The skids of a drone are 14 mm round laminate tubes with open ends, and each end needs a soft foot that also closes it. The foot must touch the ground before anything else: other buffers of 11 mm radius sit nearer the skid's middle and take over the load once the skid has flexed 2 mm. Normally the foot carries a few newtons, but if the aircraft lands on one end it meets 108 N. It has to stay on by itself through drops, dragging over concrete and packing, and come off by hand for replacement. It lives outdoors, in sun and wet grass. Production takes 12,000 a year.

Sun and moisture point to EPDM, and a closed sleeve of rubber is simply compression moulded over a loose core, from which it is stripped.

A 26 mm band, 11 mm wide, is the foot itself. Its radius of 13 mm stands 2 mm proud of the inner buffers, so it touches first and hands over when the skid has flexed that far. Around the tube the band is about 6 mm thick, enough to cushion a landing on one end.

The sleeve is 30 mm long with a 3 mm closed end, which leaves 27 mm on the tube. Its bore is 13.6 mm, 0.4 mm under the tube's size. That stretch of 3% holds it by grip alone, so a worn foot pulls off without tools or glue. A shallow groove lies on each side of the band, and the ends taper to 18 mm.

The part in CadQuery (millimetres):

```python
"""End damper."""

import cadquery as cq

SKID_D = 14
END_DAMPER_L, END_DAMPER_D, END_BAND_D, END_BAND_W, END_WALL = 30, 21, 26, 11, 3
RUBBER_GRIP = 0.4

r, band, half = END_DAMPER_D / 2, END_BAND_W / 2, END_DAMPER_L / 2
flank = [(END_BAND_D / 2, band - 1), (END_BAND_D / 2 - 1, band), (r - 0.5, band), (r - 0.5, band + 2), (r + 1, band + 2.5), (r + 0.5, half - 2), (r - 1.5, half)]

result = (
    cq.Workplane("XZ")
    .polyline([(0, -half), *[(x, -z) for x, z in flank[::-1]], *flank, (0, half)])
    .close()
    .revolve(360, (0, 0, 0), (0, 1, 0))
    .faces("<Z")
    .workplane(origin=(0, 0, -half))
    .hole(SKID_D - RUBBER_GRIP, END_DAMPER_L - END_WALL)
)
```
